A robot's safety bumper slides 250 mm on two parallel steel shafts of 35 mm diameter, both welded into the back of one bar, a round tube of 50 mm diameter and 3 mm wall. Each shaft runs in a greased guide tube of 55 mm outside diameter, with a bearing at both ends. This bearing is pressed into a seat of 42 mm bore and 38 mm depth. It must also hold a wiper seal of 35 × 45 × 7 mm at its outer end. Its outer face stands 10 mm beyond the tube and serves as the bumper's end stop: the bar strikes the front one, and a flat washer of 52 mm diameter on the shaft's end strikes the rear one. A 400 N push at the bumper's tip loads each bearing sideways with about 320 N, and a person leaning on the tip with 1,000 N puts up to 3.5 kN on one. Dust, mud and pesticide mist reach it. Annual quantity: 200.

Bearing, seal housing and stop fit in one turned piece. Phosphor bronze runs well on a greased steel shaft and does not rust.

The body is 35 mm long and 0.08 mm over the 42 mm seat, with a bevelled end to start the press. The bore is 35.6 mm, and the press closes it by about 0.06 mm. Two shafts fixed to one bar are never quite parallel, and the 0.54 mm of play left keeps them from binding. The load is light for bronze: 3.5 kN over about 37 × 35 mm averages 2.7 MPa.

Outside the tube stands a flange of 52 mm diameter and 10 mm thickness. It stops the bush from being driven inward and puts the stop face where it is needed. A pocket of 45 mm diameter and 7 mm depth takes the wiper flush. The bronze ring around it, 3.5 mm wide, takes the blow of the rear washer and spares the seal. At the front the ring alone does not save the seal: a 3 mm weld fillet round the shaft would stand 3 mm proud of the bar's back and strike the seal before the bar meets the ring. The pocket cannot sink the seal 3 mm deeper, for only 3 mm of flange lies under it. So the seal depends on the bar, and I ask the bar's designer for two things: a bevel in the hole before welding, 3 mm deep at 45° over a quarter turn at each side of the shaft, and a weld ground flush with the bar's back. The bevel is 41 mm across, so the ring, 45 mm inside, still lands on whole tube.

CAD program (CadQuery, mm):

```python
"""Guide bush."""

import cadquery as cq

PRESS = 0.08
SLIDE_D = 35
SLEEVE_OD, SLEEVE_BORE, SLEEVE_LIP = 55, 42, 10
WIPER_OD = 45
WIPER_H = 7


def turned(profile):
    """A profile of (radius, z) revolved about Z."""
    return cq.Workplane("XZ").polyline(profile).close().revolve(360, (0, 0, 0), (0, 1, 0))


def flanged_bush(inner, outer, length, flange, lip):
    """The flange stands on z = 0; the body has a lead-in for its press fit."""
    r, big = inner / 2, (outer + PRESS) / 2
    return [(r + 0.5, -length), (big - 0.5, -length), (big, 1.5 - length), (big, 0), (flange / 2, 0), (flange / 2, lip), (r + 1, lip), (r, lip - 1), (r, 0.5 - length)]


def wiper_bush():
    bush, floor = flanged_bush(SLIDE_D + 0.6, SLEEVE_BORE, 35, SLEEVE_OD - 3, SLEEVE_LIP), SLEEVE_LIP - WIPER_H
    return bush[:6] + [(WIPER_OD / 2, SLEEVE_LIP), (WIPER_OD / 2, floor), (bush[-1][0], floor), bush[-1]]


result = turned(wiper_bush())
```
